Outer half of a toy robot's right shin. Datum: floor level, leg centre line (backwards is positive) and the seam.

- **Knee**, 2 mm back, 90 up: the thigh's tongue fits between the shin halves. Its face is 6.4 mm from the seam, with a 7.35 mm bore, and outside it the thigh leaves a round recess 20.2 mm across. Travel is about ±14°. A trim ring, 15.6 outside, 10.8 inside and 1.1 thick, goes on the outside.
- **Rod pin**, 6.6 forward, 82 up: a 3 mm steel pin held by both halves, reaching 10 mm from the seam. The rod's eye takes the middle 7 mm and pulls or pushes with up to 600 N.
- **Ankle**, 21 back, 35 up: the foot's 6 mm pin points inwards to 10 mm from the seam; its boss, 19.6 across, starts at 12.3.
- **Inside**: a motor housing reaches 8.9 mm from the seam, from 5.2 forward to 18.2 back, up to 66.5.

A foot may be pulled with 90 N. White, 200,000 a year.

The rod's 600 N and the motor housing govern this shell. It is ABS, injection moulded, with 1.8 mm walls that swell round the housing at the calf.

The 3 mm pin slides into a 3.04 mm bore that runs to 10.2 mm deep. About 6 mm of it bears, so half the rod's force gives 300 / (3 × 6) = 17 MPa. Webs tie that boss to the knee and the wall.

The knee boss is 19.4 mm across, inside the thigh's 20.2 mm recess, and its face clears the tongue by 0.2 mm. A 7 mm pin runs from it to the seam, and a screw from the inner half passes up its middle, so the pins of both halves are clamped together. The trim ring gets a groove 0.7 mm deep.

At the ankle a wall about 1.8 mm thick has a 6.15 mm hole. Half of the 90 N pull puts only about 4 MPa on it. Two more screws hold front and rear. The flame shapes, 0.4 mm deep, are decoration.

CAD program (CadQuery, mm):

```python
"""Right shin outer.

It is drawn upright and mirrored at the end: in the result X runs backwards, Z outwards from the seam, and height above the floor along -Y.
"""

from math import acos, cos, hypot, pi, radians, sin, tan
import cadquery as cq

WALL, THIN, RIB = 1.8, 1.5, 1.3  # large shells, small shells, ribs
DRAFT, RIB_DRAFT, LEAST, LEAN = 1.2, 0.7, 0.6, 2  # degrees on outer walls, on ribs and bosses, in seats, and of a sculpted skin at its seam
PILOT = 1.6
BOSS, SPIGOT = 4.2, 0.8  # a boss enters the floor of the screw well opposite
INLAY = 0.7
RUN = 0.15
FAR = 40  # beyond every skin
KNEE = (2, 90)
ANKLE = (21, 35)
SHIN = [(28.5, -11.6, 27.4, 11.7, 11.7, 5), (33, -11.8, 28, 11.7, 11.7, 5), (37, -12, 29, 14.9, 14.8, 4), (44, -12.6, 30, 16.3, 16, 3.4), (52, -13.3, 29.6, 16.6, 16, 3.2), (62, -14.3, 26.6, 15.7, 15.6, 3.2),
        (72, -15.3, 21.2, 14.4, 15.3, 3.4), (80, -16.3, 17, 13.5, 15.3, 3.9), (84.3, -17.5, 16.2, 13.3, 15.3, 4.2), (86.8, -17, 16, 12.6, 14.7, 4.4)]
KNEE_R = 9.7
KNEE_FACE = 14.2
KNEE_RING = 15.6
TONGUE = 6.4
KNEE_PIN = 7.2
ANKLE_R = 9.8
ANKLE_CHEEK = 12.2
ANKLE_PIN = 6
RING_W = 2.4
FLAMES = [[(-5, 58, 2.5), (3, 54, 6), (13, 59, 0.6), (6, 59, 3), (1, 64, 2.5)], [(-5, 44, 2.5), (2, 40.5, 5), (8, 44, 3), (12, 49.5, 0.6), (4, 46.5, 2), (0, 49.5, 2)], [(15.5, 66, 0.6), (16.5, 56, 8), (14.5, 49, 0.6), (21, 52, 3), (20, 61, 4)]]
SHIN_SCREWS = [(-9.2, 41.5, 7), (23.3, 52, 8)]
THIGH_ROD = ((-9.7, 133.6), (-6.6, 82))
LINK_PIN = 3
THIGH_ROD_SECTION = (5.6, 7, 1.5, 2)
SHIN_DOWEL = (20, -10)


def slope(angle):
    return tan(radians(angle))


def corners(points, z, inset):
    """Each corner of a polygon moved in by inset, with the directions of its sides and its radius."""
    spots = [cq.Vector(p[0], p[1], z) for p in points]
    way = 1 if sum(a.cross(b).z for a, b in zip(spots, spots[1:] + spots[:1])) > 0 else -1
    for k, spot in enumerate(spots):
        a, b = (spot - spots[k - 1]).normalized(), (spots[(k + 1) % len(spots)] - spot).normalized()
        radius = max(points[k][2] - inset * (1 if a.cross(b).z * way > 0 else -1), 0.2)
        yield spot + cq.Vector(0, 0, way).cross(a + b) * (inset / (1 + a.dot(b))), a, b, radius


def outline(points, z=0, inset=0):
    """A closed outline through corners (x, y, radius)."""
    ends = []
    for spot, a, b, radius in corners(points, z, inset):
        run = radius * tan(acos(min(a.dot(b), 1)) / 2)
        ends.append((spot - a * run, spot + b * run, a))
    edges = []
    for k, (start, end, heading) in enumerate(ends):
        edges.append(cq.Edge.makeLine(ends[k - 1][1], start))
        edges.append(cq.Edge.makeTangentArc(start, heading, end))
    return cq.Wire.assembleEdges(edges)


def prism(points, z0, z1, draft=DRAFT):
    """An outline extruded from z0 to z1; it narrows on the way by draft, or widens if that is negative."""
    wires = [outline(points, z0), outline(points, z1, abs(z1 - z0) * slope(draft))]
    return cq.Workplane(obj=cq.Solid.makeLoft(wires, True))


def block(x, y, long, wide, z0, z1):
    """A rectangular block about its middle; it widens from z0 to z1 by the draft of ribs."""
    more = 2 * abs(z1 - z0) * slope(RIB_DRAFT)
    return (
        cq.Workplane("XY", origin=(x, y, z0))
        .rect(long, wide)
        .workplane(offset=z1 - z0)
        .rect(long + more, wide + more)
        .loft(ruled=True)
    )


def post(at, z0, z1, d, draft=RIB_DRAFT):
    """A round post of diameter d at z0, with draft as for prism."""
    foot, way, high = cq.Vector(at[0], at[1], z0), cq.Vector(0, 0, 1 if z1 > z0 else -1), abs(z1 - z0)
    if draft:
        solid = cq.Solid.makeCone(d / 2, d / 2 - high * slope(draft), high, foot, way)
    else:
        solid = cq.Solid.makeCylinder(d / 2, high, foot, way)
    return cq.Workplane(obj=solid)


def pillar(at, d, tip=0):
    """A post that runs from the skin down to tip and is thicker at its root."""
    return post(at, tip, FAR, d, -RIB_DRAFT)


def tie(at, angle, wide=BOSS - 1, long=6, tip=0):
    """A web from a boss to the wall close by, so that no slit is left between them."""
    web = block(at[0] + long / 2, at[1], long, wide, tip, FAR)
    return web.rotate((at[0], at[1], 0), (at[0], at[1], 1), angle)


def pilot(at, mouth, end):
    """The cored hole of a tapping screw."""
    return post(at, mouth, end, PILOT + 0.08, LEAST)


def stride(a, b):
    """The distance between two rows."""
    return hypot(b[0] - a[0], max(abs(v - u) for u, v in zip(a[1:5], b[1:5])))


def running(steps):
    """The running total of steps, from 0."""
    run = [0]
    for step in steps:
        run.append(run[-1] + step)
    return run


def interval(places, v):
    """The index of the last of the rising places that is not beyond v."""
    return sum(p <= v for p in places) - 1


def faired(rows, count=160):
    """Many rows on curves that pass through the given ones without overshoot."""
    steps = [stride(a, b) for a, b in zip(rows, rows[1:])]
    rates = [[(v - u) / h for u, v in zip(a, b)] for a, b, h in zip(rows, rows[1:], steps)]
    slopes = [rates[0], *([2 * p * q / (p + q) if p * q > 0 else 0 for p, q in zip(a, b)] for a, b in zip(rates, rates[1:])), rates[-1]]
    run, out = running(steps), []
    for i in range(count + 1):
        s = run[-1] * i / count
        k = min(interval(run, s), len(steps) - 1)
        t, h = (s - run[k]) / steps[k], steps[k]
        out.append([(1 + 2 * t) * (1 - t) ** 2 * a + t * (1 - t) ** 2 * h * p + t * t * (3 - 2 * t) * b + t * t * (t - 1) * h * q for a, b, p, q in zip(rows[k], rows[k + 1], slopes[k], slopes[k + 1])])
    return out


def stations(rows, inset, open_ends, count):
    """Evenly spaced sections of the surface that lies inset below the skin."""
    fine = faired(rows)
    places = [r[0] for r in fine]

    def row_at(v):
        k = min(max(interval(places, v), 0), len(fine) - 2)
        t = min(max((v - places[k]) / (places[k + 1] - places[k]), 0), 1)
        return [a + (b - a) * t for a, b in zip(fine[k], fine[k + 1])]

    def sunk(v):
        ball = [(row_at(v + inset * sin(t * pi / 40)), inset * cos(t * pi / 40)) for t in range(-20, 21)]
        pick = min if inset > 0 else max
        return [v, *(s * pick(s * r[i] - rise for r, rise in ball) for i, s in ((1, -1), (2, 1), (3, 1), (4, 1))), row_at(v)[5]]

    first, last = places[0] + (-0.5 if open_ends[0] else inset), places[-1] - (-0.5 if open_ends[1] else inset)
    sections = [sunk(first + (last - first) * k / 200) for k in range(201)]
    fine_in = [r for r in sections if min(r[2] - r[1], 2 * r[3], 2 * r[4]) > 1.5]
    run = running(stride(a, b) for a, b in zip(fine_in, fine_in[1:]))
    out = []
    for i in range(count):
        s = run[-1] * i / (count - 1)
        k = min(interval(run, s), len(run) - 2)
        out.append(sunk(fine_in[k][0] + (fine_in[k + 1][0] - fine_in[k][0]) * (s - run[k]) / (run[k + 1] - run[k])))
    return out


def arch(p):
    """The even cubic B-spline with nine poles p, drawn through its knots."""
    knots = [
        p[0],
        p[1] * (1 / 4) + p[2] * (7 / 12) + p[3] * (1 / 6),
        *((a + b * 4 + c) * (1 / 6) for a, b, c in zip(p[2:5], p[3:6], p[4:7])),
        p[5] * (1 / 6) + p[6] * (7 / 12) + p[7] * (1 / 4),
        p[8],
    ]
    return cq.Edge.makeSpline(knots, tangents=[(p[1] - p[0]) * 3, (p[8] - p[7]) * 3], parameters=list(range(7)), scale=False)


def hull(rows, inset=0, open_ends=(False, False), count=16):
    """A sculpted half lofted through rows (place, from, to, height above the seam, height below it, fullness).
    With inset it is the surface that far under the skin, and reaches a little past the seam."""
    wires, past = [], 0.3 if inset else 0
    for k, (v, u0, u1, above, _, full) in enumerate(stations(rows, inset, open_ends, count)):
        boxy, tilt = (2 ** (-1 / full) - 0.707) / 0.184, slope(DRAFT) * (1 - 2 * k / (count - 1))
        quarter = [(1, 0), (1, 0.19 + 0.25 * boxy), (0.85 + 0.14 * boxy, 0.6 + 0.33 * boxy), (0.42 + 0.18 * boxy, 0.97 + 0.03 * min(2 * boxy, 1))]
        poles = []
        for a, b in [(-a, b) for a, b in quarter] + [(0, 1)] + quarter[::-1]:
            z = b * above or -past
            poles.append(cq.Vector((u0 + u1) / 2 + a * ((u1 - u0) / 2 - z * slope(LEAN)), v + z * tilt, z))
        wires.append(cq.Wire.assembleEdges([arch(poles), cq.Edge.makeLine(poles[-1], poles[0])]))
    return cq.Workplane(obj=cq.Solid.makeLoft(wires))


def shin_hull(inset=0):
    return hull(SHIN, inset, (inset > 1, False), count=30)


def joint_boss(at, foot, face, r, ring):
    """The boss of a joint: its face has a bevelled rim, and a groove for the ring."""
    rim = post(at, face - 0.9, face + 1, 2 * r + 1.4, 0).cut(post(at, face - 0.9, face + 1.1, 2 * r - 0.6, 40))
    groove = post(at, face - INLAY, face + 1, ring + 0.1, 0).cut(post(at, face - INLAY - 1, face + 2, ring - 2 * RING_W - 0.1, 0))
    return post(at, foot, face, 2 * r, DRAFT).cut(rim).cut(groove)


EYE_FACE = THIGH_ROD_SECTION[1] / 2 + 0.1

cheek, face = TONGUE + 0.2, KNEE_FACE
eye = THIGH_ROD[1]

# the room inside, less all that stands in it
room = shin_hull(WALL)
for at in SHIN_SCREWS:
    room = room.cut(pillar(at, BOSS))
room = room.cut(pillar(eye, LINK_PIN + 2.2, EYE_FACE)).cut(tie(eye, 270, THIN, 11, EYE_FACE + 0.4))
for angle in (43, 90):
    room = room.cut(tie(eye, angle, LINK_PIN + 1.9, 3.2, cheek + 0.4))
room = (
    room.cut(pillar(ANKLE, 2 * ANKLE_R + 3.6, ANKLE_CHEEK - 2))
    .cut(pillar(KNEE, 2 * KNEE_R + 0.1, cheek))
    .cut(tie(SHIN_SCREWS[1], 0, BOSS - 0.8))
)

shell = shin_hull()

# flames on the calf
under = shin_hull(0.4)
for flame in FLAMES:
    shell = shell.cut(prism(flame, 10, 18, -LEAST).cut(under))

shell = shell.cut(room)

# the knee
shell = (
    shell.cut(block(KNEE[0] - 2.4, KNEE[1], 29.4, 10.6, cheek, -1))
    .cut(post(KNEE, cheek, FAR, 2 * KNEE_R - 2.4, 0))
    .union(joint_boss(KNEE, cheek, face, KNEE_R, KNEE_RING))
    .cut(post(KNEE, cheek, face - 2.3, 2 * (KNEE_R - WALL)))
    .union(post(KNEE, 0, face - 2, KNEE_PIN - 0.15, -LEAST))  # the pin, and its web
    .union(block(*KNEE, RIB, 2 * KNEE_R - 2, cheek + 0.2, face - 2))
)

# spigots and pilots of the screws
for at in SHIN_SCREWS:
    shell = shell.union(post(at, 0, -SPIGOT, BOSS, 5))
for at in [*SHIN_SCREWS, (*KNEE, 12)]:
    shell = shell.cut(pilot(at, -1, at[2]))

# The steel pin of a rod's eye slides into this half: its bore is true over its land, drafted from there to its mouth, and has a lead-in.
length, foot = SHIN_DOWEL
d, floor = LINK_PIN + 0.04, foot + length + 0.2
land = floor - length / 4
shell = (
    shell.cut(post(eye, floor, land, d, 0))
    .cut(post(eye, land, 0, d, -LEAST))
    .cut(post(eye, EYE_FACE - 0.05, EYE_FACE + 0.35, d + 0.7, 45))
)

# the ankle
shell = (
    shell.cut(post(ANKLE, ANKLE_CHEEK - 0.25, FAR, 2 * ANKLE_R + 0.7, -DRAFT))
    .cut(post(ANKLE, -FAR, FAR, ANKLE_PIN + RUN, 0))
)

result = shell.mirror("XZ")
```
